A thin-walled gear cup in a robot's wrist is bolted through its floor to the output flange. We want something under the screw heads that protects the floor.

The thick middle of the floor is a flat ring, 11 mm inside, 23 mm outside and 3 mm thick. Six M3 screws pass through it on a 17 mm circle, with heads 5.5 mm across and 3 mm high, each tightened to about 3.5 kN. Beyond 23 mm the floor is only about half a millimetre thick and flexes at every turn, so nothing may touch it. A motor shaft ends 10 mm from the floor's inner face, on the same axis, and turns fast.

The joint passes 16.5 N m at its peak by friction and runs in grease. We need 300 a year.

Six separate heads would press on about 14 mm² each, or 3,500 / 14 = 250 MPa in spots. One ring under all of them bears on some 241 mm², which brings the mean down to 21,000 / 241 = 87 MPa and clamps the floor more evenly for the friction it has to pass.

The ring is as wide as the thick part of the floor, 11 mm inside and 23 mm outside. One outer edge has a 0.3 mm bevel, and that side goes against the floor: the ring then bears out to 22.4 mm, and stays off the flexing part even if it sits 0.2 mm off centre on its screws. It is 2 mm thick. With the 3 mm heads on it the stack is 5 mm high, which leaves 5 mm to the motor's shaft.

It is turned from C45 bar. Six 3.4 mm holes are drilled on the 17 mm circle, and the screws themselves centre it. Tumbling removes the burrs, which would otherwise mark the cup, and blackening protects it until it is greased.

The model, in CadQuery:

```python
"""Cup washer. The screw heads bear on the face at z = 0; the bevelled side, at z = 2, lies on the cup's floor."""

import cadquery as cq

CLEAR = {2.5: 2.9, 3: 3.4, 4: 4.5, 5: 5.5}
CUP_BOSS = 23
CUP_BORE = 11
CUP_BOSS_PCD = 17
CUP_WASHER_T = 2

result = (
    cq.Workplane("XY")
    .circle(CUP_BOSS / 2)
    .extrude(CUP_WASHER_T)
    .faces(">Z")
    .edges()
    .chamfer(0.3)
    .faces(">Z")
    .workplane(origin=(0, 0, CUP_WASHER_T))
    .hole(CUP_BORE)
    .faces(">Z")
    .workplane(origin=(0, 0, CUP_WASHER_T))
    .polarArray(CUP_BOSS_PCD / 2, 0, 360, 6)
    .hole(CLEAR[3])
)
```
